Load current of 393 A rms leaves a thyristor through a metal disc 25 mm across with a 7 mm bore, and a spacer must carry it up to a copper strap under 5.7 kN of clamp force. The contact pressure should be 10 to 15 MPa. The gate contact works inside the same bore: measured from the disc's top face, a sliding plunger 6.7 mm across reaches 2.5 mm up, and an insulator's pilot 6.8 mm across comes down through the strap to 1 mm below the strap's underside, and must stay clear of the plunger. A gate lead 1 mm thick leaves sideways, centred 0.65 mm up. Both end faces are dry contacts; make 60,000 a year.

Copper carries the current, and a thick washer 25 mm across with a 7 mm bore matches the disc below. The bore guides the plunger and centres the pilot.

The height comes from what the bore holds: 2.5 mm for the plunger, 1 mm for the pilot and 0.5 mm between them make 4 mm.

The lead needs a way out. A slot 1.6 mm wide and 1.8 mm high runs right across the underside, so either side can face the lead. Being open below, it lets the block be lowered over a lead that is already in place. It costs 29 of 452 mm² of contact, and the pressure there is 5,700 / 423 = 13.5 MPa, within the range.

The block is cold-headed from wire and pierced, which wastes little copper. Both faces are then ground parallel, because a wedge would load one side of the chip, and nickel-plated for the dry contacts.

CAD program (CadQuery, mm):

```python
"""Contact block."""

import cadquery as cq

BLOCK_D = 25
BLOCK_H = 4
BORE_D = 7
LEAD_W, LEAD_H = 1.6, 1.8  # slot for the gate lead

block = (
    cq.Workplane("XY")
    .circle(BLOCK_D / 2)
    .circle(BORE_D / 2)
    .extrude(BLOCK_H)
    .cut(cq.Workplane("XY").rect(BLOCK_D + 1, LEAD_W).extrude(LEAD_H))
)

result = block
```
